In the turret of a small robot arm, two upright side members carry the shoulder. This is the right one, with the shoulder motor on its inner face.

Datum: turning axis and deck; x forward, y up. The inner face is 38 mm from the turret's middle.
- Fixed shoulder axle, 15 mm, at (0, 165).
- Two pinion shafts in 22 × 7 mm bearings at (2.4, 97.0) and (−25.5, 102.0), pushed in from inside. Gear mesh depends on these centres.
- Motor at (32, 50.5): pilot 38.1 mm, M4 on a 47.14 mm square. Its belt runs outside and must be tensioned.
- Turret floor at y 21: M4 at x −1.5, 18, 46; 4 mm dowels at x −8.5 and 32.
- Another motor, 54 mm in diameter, passes at (−45, 50.5) and slides 3 mm each way.
- Cover bracket: M4 at (−6, 37) and (−6, 51).
- Cable tie near (−37, 90).
- Above the axle, keep within 30 mm of it.
- Up to 700 N at a pinion bearing; 80 a year.

What matters is the position of three bores to each other and to the foot. A flat plate gives that cheaply: 6061-T6, laser cut, then bores, slots and foot milled in one set-up.

The plate is 8 mm thick. That takes a 7 mm deep bearing seat and leaves a 1 mm lip round an 18 mm hole, so the bearing can't move outward. It also leaves 2 mm each side of the M4 threads in the foot's edge. The seats are 22.01 mm, so the bearings slide in by hand when the turret is closed.

Two dowels pressed into the foot set the position, and three screws only clamp.

The motor's holes are slots with 3 mm of travel each way, which changes the belt's centres by about 1.6 mm each way. The foot starts at x −13, leaving 5 mm to the other motor, or 2 mm when that is slid fully over. Above, the plate narrows to 44 mm at the axle and 36 mm at its top edge to stay inside the moving arm.

The part in CadQuery (millimetres):

```python
"""Cheek right."""

import math
import cadquery as cq

SHOULDER = (0, 165)
CHEEK = (38, 46)
FLOOR = 21
MODULE = 1
WHEEL_TEETH = 120
PINION_TEETH = 16
GEAR_CENTRES = MODULE * (WHEEL_TEETH + PINION_TEETH) / 2
PINION_ANGLE = {"J2": 272, "J3": 248}
MOTOR_AT = (32, 50.5)
MOTOR_HOLES = 47.14
MOTOR_PILOT = 38.1
TAKE_UP = 3
TIE_HOLE = (-37, 90.5)  # for the wires of the other cheek's motor
TURRET_MID = -6  # the gap between the two motors
CHEEK_SCREWS, CHEEK_DOWELS = (-1.5, 18, 46), (-8.5, 32)
DOWEL_HOLE = 6.5
DOWEL_PRESS = 3.98
BRACKET_POSTS = [(TURRET_MID, 37), (TURRET_MID, 51)]
SLIDE = 0.01  # play of a ring that is pushed home by hand
PITCH = {4: 0.7}
CLEAR = {4: 4.5}
MOUTH = 0.3


def polar(radius, angle, centre=(0, 0)):
    return centre[0] + radius * math.cos(math.radians(angle)), centre[1] + radius * math.sin(math.radians(angle))


EDGE_THREAD = 7.5
PINION_SEAT, PINION_LIP = (22 + SLIDE, 7), 18

top = SHOULDER[1] + 18
pinions = [polar(GEAR_CENTRES, angle, SHOULDER) for angle in PINION_ANGLE.values()]
middle = sum(CHEEK) / 2

# The cheek carries one motor, and is cut away where the other lies.
outline = [(-13, FLOOR), (64, FLOOR), (64, 80), (38, 83), (24, 104), (18, top), (-18, top), (-43, 112), (-43, 86), (-13, 83)]
blank = cq.Sketch().polygon(outline + outline[:1]).vertices("not <Y").fillet(3).reset()

part = (
    cq.Workplane("XY", origin=(0, 0, CHEEK[0]))
    .placeSketch(blank)
    .extrude(CHEEK[1] - CHEEK[0])
    .pushPoints([(-8, 132)]).circle(12).cutThruAll()
    .pushPoints([SHOULDER]).circle(15 / 2).cutThruAll()
    .pushPoints(pinions).circle(PINION_LIP / 2).cutThruAll()
    .pushPoints(pinions).circle(PINION_SEAT[0] / 2).cutBlind(PINION_SEAT[1])
    .pushPoints(BRACKET_POSTS).circle(4 / 2).cutThruAll()
    .pushPoints([TIE_HOLE]).circle(CLEAR[4] / 2).cutThruAll()
)

# The motor's opening and its screw slots
pilot = MOTOR_PILOT + 0.9
part = (
    part.center(*MOTOR_AT)
    .slot2D(2 * TAKE_UP + pilot, pilot).cutThruAll()
    .rarray(MOTOR_HOLES, MOTOR_HOLES, 2, 2)
    .slot2D(2 * TAKE_UP + CLEAR[4], CLEAR[4]).cutThruAll()
)

# Lead-in chamfers on the shoulder bore and the pinion seats
part = (
    part.faces("<Z").edges("%CIRCLE")
    .filter(lambda e: 7 < e.radius() < 11.5)
    .chamfer(MOUTH)
)

# Threads and dowel holes in the foot
result = (
    part.copyWorkplane(cq.Workplane("XZ", origin=(0, FLOOR, middle)))
    .pushPoints([(u, 0) for u in CHEEK_SCREWS]).circle(4 / 2).cutBlind(-EDGE_THREAD)
    .pushPoints([(u, 0) for u in CHEEK_SCREWS]).circle((4 - PITCH[4]) / 2).cutBlind(-(EDGE_THREAD + 3 * PITCH[4]))
    .pushPoints([(u, 0) for u in CHEEK_DOWELS]).circle(DOWEL_PRESS / 2).cutBlind(-DOWEL_HOLE)
)
```
